The power cable of a servo motor leaves through a small housing on top of the body. Design that housing, for 12,000 a year. Datum: the machined seat is z = 0; x runs toward the shaft's tip, y across.

- The seat ends at x = −1. Ahead of it the motor's body goes on, level but not machined.
- Threads for M2 × 8 pan screws, heads 4 across: x = −4.7, y = ±10, 4 deep
- Wire slot 3.5 × 8.8 at x = −5.75
- A foam gasket, 1 mm thick, covers x = −10.5 to −1, y = ±7.45, and wants about a third squeezed out
- The cable, 7 across, leaves toward +x. Its jacket needs 8 mm in resin, with a clamp round it; the four cores then turn down in a 5.4 radius.

Room: 20 above the seat, back to x = −16. Resin is poured in from below. It sees about 95 °C, water spray and live conductors.

Live wires and heat call for a flame-retardant, glass-filled PBT, and the hollow shape for a mould. The inside opens downward for the core and for pouring resin; one slide makes the cable's hole, about 7.1 across.

From the front wall, 1.2 of wall, 8 of jacket and 5.4 of wire bend need 14.6 mm to the slot. A body 21 long gives 16.3. It is 25 wide, to take the screws beside the hollow, and stands 12.55 above the seat. The rear wall leans 7°.

Two feet, 0.65 high, stand on the machined seat round the screws. They squeeze the foam by 35% and carry the clamping force past it. The heads sit in recesses 4 above the base, which leaves an M2 × 8 3.35 mm of thread.

Ahead of the seat the walls have a skirt that stops 0.3 above the body, so an uneven surface there can't lift the outlet.

The part in CadQuery (millimetres):

```python
"""Power outlet. z = 0 is the base of its walls, 0.65 above the machined seat, on which its feet stand."""

import math
import cadquery as cq

BODY = 59.6
FRONT_L = 12
HOUSING_L = 55
HOUSING_Z = -FRONT_L - HOUSING_L
THREADS = {2: (0.4, 1.6, 2.4), 3: (0.5, 2.5, 3.4), 4: (0.7, 3.3, 4.5)}
CABLE_D = 7
FOOT_H = 0.65
FOOT_REACH = 2.3
FOOT_INSET = 0.1
SKIRT_GAP = 0.3  # under the outlet's walls, where they reach over the motor's body ahead of the seat
OUTLET_DRAFT, OUTLET_WALL, OUTLET_EDGE_R = 1.5, 1.2, 0.8
OUTLET_SEAT = 4
OUTLET_INNER_R, OUTLET_BOSS_WALL, OUTLET_BOSS_R = 0.45, 1.1, 4.2
POWER_OUTLET = dict(z=-66, length=21, width=25, height=11.9, end_r=1.5, back=7, screw=(-4.7, 10), recess=5.4, cable=(10.5, 0, 5.4))


def slope(degrees):
    return math.tan(math.radians(degrees))


def rounded_rectangles(centres, length, width, radius):
    return cq.Sketch().push(centres).rect(length, width).reset().vertices().fillet(radius)


def outlet_body(outlet, inset=0.0):
    """The arch of its end view, trimmed to the footprint."""
    x, y = outlet["length"] / 2 - inset, outlet["width"] / 2 - inset
    top, r = outlet["height"] - inset, max(outlet["end_r"] - inset, 0.5)
    lean = top * slope(OUTLET_DRAFT)
    side_view = (
        cq.Workplane("XZ")
        .polyline([(-x, 0), (x, 0), (x - lean, top), (top * slope(outlet["back"]) - x, top)])  # its rear wall leans further
        .close()
        .extrude(outlet["width"], both=True)
    )
    return (
        cq.Workplane("YZ")
        .polyline([(y, 0), (y - lean, top), (lean - y, top), (-y, 0)])
        .close()
        .extrude(outlet["length"], both=True)
        .edges("|X and >Z")
        .fillet(r)
        .intersect(side_view)
    )


def screw_recesses(outlet, width):
    along, across = outlet["screw"]
    return (
        cq.Workplane("XY", origin=(0, 0, outlet["height"]))
        .pushPoints([(along, across + 4), (along, -across - 4)])
        .slot2D(8 + width, width, 90)
        .extrude(OUTLET_SEAT - outlet["height"], taper=OUTLET_DRAFT / 2)
    )


def feet(outlet):
    """The two rear corners of an outlet's base, which stand on the machined seat."""
    along, across = outlet["screw"]
    front, inner = along + FOOT_REACH, across - FOOT_REACH
    rear, outer = -outlet["length"] / 2 + FOOT_INSET, outlet["width"] / 2 - FOOT_INSET
    centres = [((front + rear) / 2, side * (inner + outer) / 2) for side in (-1, 1)]
    corners = rounded_rectangles(centres, front - rear, outer - inner, OUTLET_EDGE_R)
    return cq.Workplane("XY").placeSketch(corners).extrude(-FOOT_H, taper=2 * OUTLET_DRAFT)


def outlet_room(outlet):
    """The hollow that the mould's core leaves, between the two screw bosses."""
    along, across = outlet["screw"]
    boss, top = outlet["recess"] / 2 + OUTLET_BOSS_WALL, outlet["height"]
    centres = [(along + boss - 10, side * (across - boss + 10)) for side in (-1, 1)]
    bosses = (
        cq.Workplane("XY", origin=(0, 0, top))
        .placeSketch(rounded_rectangles(centres, 20, 20, OUTLET_BOSS_R))
        .extrude(-top, taper=OUTLET_DRAFT / 2)
    )
    return outlet_body(outlet, OUTLET_WALL).cut(bosses).edges("not <Z").fillet(OUTLET_INNER_R)


def cable_pin(outlet):
    """The cable's hole through the wall, a little tapered."""
    x, y, z = outlet["cable"]
    start = cq.Vector(x - z * slope(OUTLET_DRAFT) - OUTLET_WALL - 0.3, y, z)
    return cq.Workplane(obj=cq.Solid.makeCone(CABLE_D / 2 + 0.02, CABLE_D / 2 + 0.06, OUTLET_WALL + 1, start, cq.Vector(1, 0, 0)))


def outlet_shell(outlet):
    along, across = outlet["screw"]
    shell = (
        outlet_body(outlet)
        .faces("<X or >X")
        .edges("not <Z")
        .fillet(OUTLET_EDGE_R)
        .cut(screw_recesses(outlet, outlet["recess"]))
        .cut(outlet_room(outlet))
        .cut(cable_pin(outlet))
        .union(feet(outlet))
    )
    for y in (across, -across):
        hole = cq.Solid.makeCone(
            THREADS[2][2] / 2, THREADS[2][2] / 2 - 0.05, FOOT_H + OUTLET_SEAT + 0.01, cq.Vector(along, y, -FOOT_H), cq.Vector(0, 0, 1)
        )
        shell = shell.cut(cq.Workplane(obj=hole))
    return shell


POWER_SEAT_END = HOUSING_Z - POWER_OUTLET["z"]  # where the machined seat ends under the outlet


def outlet_skirt(outlet):
    """The rim under the walls ahead of the seat, its sides leaning inward."""
    length, width = outlet["length"], outlet["width"]
    drop, draft = FOOT_H - SKIRT_GAP, 2 * OUTLET_DRAFT
    lean = drop * slope(draft)
    inset = OUTLET_WALL - FOOT_INSET
    rim = rounded_rectangles([(0, 0)], length - 2 * FOOT_INSET, width - 2 * FOOT_INSET, OUTLET_EDGE_R)
    opening = (
        cq.Workplane("XY", origin=(0, 0, -drop))
        .rect(length - 2 * inset + 2 * lean, width - 2 * inset + 2 * lean)
        .extrude(drop, taper=draft)
    )
    seat = (
        cq.Workplane("XY", origin=(POWER_SEAT_END + lean - BODY / 2, 0, -drop))
        .rect(BODY, BODY)
        .extrude(drop, taper=draft)
    )
    return cq.Workplane("XY").placeSketch(rim).extrude(-drop, taper=draft).cut(opening).cut(seat)


def make_power_outlet():
    return outlet_shell(POWER_OUTLET).union(outlet_skirt(POWER_OUTLET))


result = make_power_outlet()
```
